At the nose of a robot mower, two metal charging contacts must be held clear of the aluminium frame. They carry 9 A at about 26 V and get wet.

Heights are from the ground, widths from the centreline. The frame offers a vertical flange whose lower edge is at 118 mm, with M6 threads at ±95 mm and 130 mm high.

Each contact is a strip 24 mm wide at ±95 mm, fixed by two M5 screws at 92 and 106 mm. Its top edge is at 114 mm. The screws' nuts and the cable lugs sit behind, and each screw has a brass sleeve 8 mm across and 5 mm long. A charging shoe pushes each contact up with 10 N, 30 mm in front of the flange.

Between the contacts is a lifting handle, 132 mm wide overall, and fingers reach behind it. It is a 12 mm rod whose two ends are bolted to the flange's front, centred 150 mm high. Buffer brackets begin 114 mm from the centreline.

600 pieces a year.

The contacts need a stiff, non-conducting carrier that takes up hardly any water. I use 5 mm acetal plate, cut by laser, since all the features lie in one plane.

The plate is 224 mm wide, which leaves 2 mm to the bracket. It bolts to the flange at 130 mm and hangs down to 84 mm, so both screws of each contact sit below the flange's edge. Nuts and lugs then stand in free air behind the plastic, and the contact's top edge stays 4 mm below the aluminium and 5 mm in front of it.

The middle is cut away over 144 mm up to a height of 118 mm, 6 mm clear of the handle at each side, so fingers have room. A bridge 23 mm high joins the two legs and keeps the contacts at their spacing. Its upper edge, at 141 mm, passes 3 mm below the handle's ends.

Holes of 8.2 mm take the brass sleeves. These are as long as the plate is thick, so the screws clamp metal on metal and do not loosen as the plastic creeps.

The model, in CadQuery:

```python
"""Contact insulator. Drawn flat: x across the machine, y up from the ground."""

import cadquery as cq

PLATE = 5
FRONT_DROP = 118
INSULATOR, INSULATOR_NOTCH, INSULATOR_BOLT_Z = (224, 84, 141), 144, 130  # width, lower and upper edge; room for the fingers
CONTACT_Y = 95
CONTACT_BOLT_Z = (92, 106)
CONTACT_SLEEVE = (5.3, 8, PLATE)
CLEAR = {3: 3.4, 4: 4.5, 5: 5.5, 6: 6.6}

INSULATOR_SCREWS = [(side * CONTACT_Y, INSULATOR_BOLT_Z) for side in (-1, 1)]

width, low, high = INSULATOR
notch = cq.Workplane("XY").rect(INSULATOR_NOTCH, 2 * FRONT_DROP).extrude(PLATE)

result = (
    cq.Workplane("XY")
    .center(0, (low + high) / 2)
    .rect(width, high - low)
    .extrude(PLATE)
    .cut(notch)
    .edges("|Z")
    .fillet(6)
    .faces(">Z")
    .workplane(origin=(0, 0, 0))
    .pushPoints(INSULATOR_SCREWS)
    .hole(CLEAR[6])
    .faces(">Z")
    .workplane(origin=(0, 0, 0))
    .pushPoints([(side * CONTACT_Y, z) for side in (-1, 1) for z in CONTACT_BOLT_Z])
    .hole(CONTACT_SLEEVE[1] + 0.2)
)
```
